Each wheel of our cart turns on a hub shaft, and this housing carries its bearings on the end of a gear reducer. 200 a year.

Measure outboard from the reducer's face, in mm.
- Reducer: 110 diameter, with a 69.96 pilot 1.8 high and six M5 screws on a 98 circle.
- Bearings: two 32005 taper rollers, 47 outside, 15 wide, back to back. The shaft stops the inner one at 1 and the outer one at 34.
- Seal: 35 × 52 × 7, running at 38 to 45.
- The hub's flange turns from 46 on. The wheel's four M10 bolts, on an 80 circle, stand through it to 43. Notches in it let a key reach the screws.

The tyre's centre plane is at 6. It carries 1.1 kN, doubled on bumps, and side loads of 0.7 kN act at the ground, 200 below. The drive may reach 90 °C and works in wet dirt.

The part is all round features, so I turn it from 6061 bar and drill six holes. Aluminium keeps weight out of the wheel, but it grows more than the bearing steel. Over 70 degrees a 47 mm seat opens by about 0.04 mm, so the seats are bored to 46.96. At 90 °C that only just holds a ring of full size; one at its lower limit, 46.986, then has about 0.01 mm of play. It may: the wheel's load stands still on the outer rings, the rollers push them against their shoulder, and a plain H7 seat would allow 0.039 mm.

Bearings 15 mm wide, stopped at 1 and 34, put the backs of their outer rings at 16 and 19. That leaves a 3 mm shoulder, bored to 40, which both rings press against.

The flange is 10 mm thick and has the reducer's 110 mm diameter, with a 70 mm recess for the pilot. Beyond it the body narrows to 66 mm. This leaves 9.5 mm of wall round the bearings, 7 mm round the seal, and room for the screw heads. It ends at 45, flush with the seal and 1 mm short of the turning hub. The ends of the wheel bolts circle it 2 mm away.

The model, in OpenSCAD:

```openscad
// Bearing housing. z points outboard, and the reducer's face lies at z = 80.

$fn = 180;
eps = 0.01;

DRIVE_D = 110;
PILOT_D = 70;
PILOT_H = 2;
TIE_SCREWS = ring_of(98, 6);
HUB_BEARING = [25, 47, 15, 11.5];  // taper rollers 32005, back to back: bore, outside, width, outer ring's width
HUB_SHOULDER = [96, 99];
HUB_SEAT = HUB_BEARING[1] - 0.04;
HUB_SEAL = [35, 52, 7];
NOSE_Z = 80;
NOSE_FLANGE_Z = 90;
SEAL_Z = 118;
NOSE_END = SEAL_Z + HUB_SEAL[2];
NOSE_OUT = stepped(NOSE_Z, [[DRIVE_D, NOSE_FLANGE_Z], [66, NOSE_END]], edge = 1);
NOSE_IN = stepped(NOSE_Z, [
    [PILOT_D, NOSE_Z + PILOT_H],
    [HUB_SEAT, HUB_SHOULDER[0]],
    [40, HUB_SHOULDER[1]],
    [HUB_SEAT, SEAL_Z],
    [HUB_SEAL[1], NOSE_END]
], bore = true);

// Points on a bolt circle.
function ring_of(diameter, count, start = 0) =
    [for (k = [0 : count - 1])
        let (angle = start + k * 360 / count)
        diameter / 2 * [cos(angle), sin(angle)]];

// Outline [diameter, z] of a shaft or bore from its steps [diameter, z of its far end], with a lead-in chamfer on each edge.
function stepped(start, steps, edge = 0.5, bore = false) =
    let (way = bore ? -1 : 1, last = len(steps) - 1)
    [for (k = [0 : last])
        let (
            d = steps[k][0],
            end = steps[k][1],
            z = k == 0 ? start : steps[k - 1][1],
            before = k == 0 || way * (d - steps[k - 1][0]) / 2 > edge,
            after = k == last || way * (d - steps[k + 1][0]) / 2 > edge
        )
        each concat(
            before ? [[d - 2 * way * edge, z], [d, z + edge]] : [[d, z]],
            after ? [[d, end - edge], [d - 2 * way * edge, end]] : [[d, end]]
        )];

module holes(d, points, z0, z1) {
    for (p = points)
        translate([p[0], p[1], z0 - eps])
            cylinder(d = d, h = z1 - z0 + 2 * eps);
}

// A body of revolution about z, from outlines of [diameter, z].
module turned(outside, inside) {
    outline = concat(outside, [for (i = [len(inside) - 1 : -1 : 0]) inside[i]]);
    rotate_extrude()
        polygon([for (p = outline) [p[0] / 2, p[1]]]);
}

module nose() {
    difference() {
        turned(NOSE_OUT, NOSE_IN);
        holes(5.3, TIE_SCREWS, NOSE_Z, NOSE_FLANGE_Z);
    }
}

nose();
```
